A depth camera looks forward and down at the floor through the lower wall of a robot's screen head, and needs a window in front of it.

Measure from the middle of the opening, on the wall's outside. The wall is 3 mm thick and flat there. The opening is 73 mm long and 14 mm high with fully round ends, cut square to the camera's face; the wall leans 4 degrees to it. Inside, the wall stays flat for at least 50 mm to each side and 12 mm up and down.

The camera's face is 7.8 mm behind the datum. It has three 8 mm eyes, 19 mm apart, the middle one on the opening's centre, and works partly in infrared.

The window should lie flush outside and hide the camera. People wipe it and press on it with a finger, say 30 N, and it must not fall out or in. Yearly need: 1,500.

A finger pushes inward and a fall would be outward, so the window is a plug with a lip behind the wall, bonded there. The lip reaches 3 mm past the opening all round and gives about 500 mm² of bond. At 30 N that is 0.06 MPa.

The plug fills the opening to the outside face, with at least 0.1 mm of play and a slight taper for the mould. Its faces follow the wall's 4 degree lean, so it lies flush. The lip is 1.2 mm thick on a 0.1 mm bond line; the window's back is then 4.3 mm behind the datum and 3.5 mm short of the camera.

I mould it in smoke-tinted PC, which stands knocks. Wiping scratches bare PC, so the outside face gets a clear hard coat; the lip stays bare for the bond. The tint hides the camera, but the grade must pass its infrared light, and that has to be tested on samples. A plain two-plate mould is enough. The gate can't feed the plug through the lip alone: 1.2 mm freezes long before 4.3 mm, and the plug would sink where the camera looks through. So the gate is a tab 3 mm thick that laps over the lip onto the plug's back at one end, clear of the eyes. It is cut off flush, and nobody sees its mark there.

CAD program (OpenSCAD, mm):

```openscad
// Chin window, drawn in the head's frame: X across, Y up the screen, Z out of the screen.
//
// The brief's datum lies at (0, -77.8, -53.3), and the window's outside looks toward -Y.

$fn = 96;

WALL = 3;
SEAM = 0.3;
TAPE = 0.1;  // bond line of adhesive and tape
DRAFT = 0.7;
BASE = [239, 260, 90, 1400, 1200];
CAMERA_WINDOW = [73, 14];
LENS_LIP = 3;
LENS_BACK = 1.2;
WAIST_STEP = 5;
CROWN = BASE[1] - WAIST_STEP;
HOOD_LOW = 1000;  // height of the hood's lower edge
RECESS_DEPTH = 13;
HOOD_LEAN = 2;
HOOD_KNEE = 1076;
HOOD_TILT = 33;
HEAD_AT = [0, -258, 1189];
HEAD_THICK = 33;
HUMP_HALF = 92;
HUMP_LOW = -76;
HUMP_DRAFT = 4;
CHIN_HIGH = 26;

// The hump ends on the hood's recess, square to the tilted part of the hood.
knee_y = -CROWN + (HOOD_KNEE - HOOD_LOW) * tan(HOOD_LEAN);
HEAD_DEPTH = RECESS_DEPTH + (knee_y - HEAD_AT[1]) * cos(HOOD_TILT)
    - (HOOD_KNEE - HEAD_AT[2]) * sin(HOOD_TILT);

chin_z = CHIN_HIGH - HEAD_DEPTH;

// Y of the hump's drafted lower wall at height z, at an inset from its outside.
function wall_y(z, inset = 0) = HUMP_LOW - (z + HEAD_DEPTH) * tan(HUMP_DRAFT) + inset;

// A layer of the hump's lower wall, between two insets.
module wall_layer(outside, inside) {
    low = -HEAD_DEPTH;
    high = -HEAD_THICK + WALL + 1;
    rotate([90, 0, 90])
        linear_extrude(2 * HUMP_HALF, center = true)
            polygon([
                [wall_y(low, outside), low],
                [wall_y(low, inside), low],
                [wall_y(high, inside), high],
                [wall_y(high, outside), high]
            ]);
}

// A slot with round ends, drawn from y0 to y1, which grows from grow0 to grow1.
module chin_prism(y0, y1, grow0, grow1) {
    r = CAMERA_WINDOW[1] / 2;
    hull()
        for (i = [-1, 1])
            translate([i * (CAMERA_WINDOW[0] / 2 - r), y0, chin_z])
                rotate([-90, 0, 0])
                    cylinder(h = y1 - y0, r1 = r + grow0, r2 = r + grow1);
}

// A drafted lens that fills a hole in a wall, with a lip behind the wall.
module inlay() {
    behind = WALL + TAPE;
    back = behind + LENS_BACK;
    outer = wall_y(chin_z + CAMERA_WINDOW[1] / 2) - 1;
    inner = wall_y(chin_z - CAMERA_WINDOW[1] / 2, back) + 1;

    // plug, which ends inside the lip
    intersection() {
        chin_prism(outer, inner, -SEAM / 3 - (inner - outer) * tan(DRAFT), -SEAM / 3);
        wall_layer(0, behind + LENS_BACK / 2);
    }

    // lip
    intersection() {
        chin_prism(HUMP_LOW - 30, HUMP_LOW + 20, LENS_LIP, LENS_LIP);
        wall_layer(behind, back);
    }
}

inlay();
```
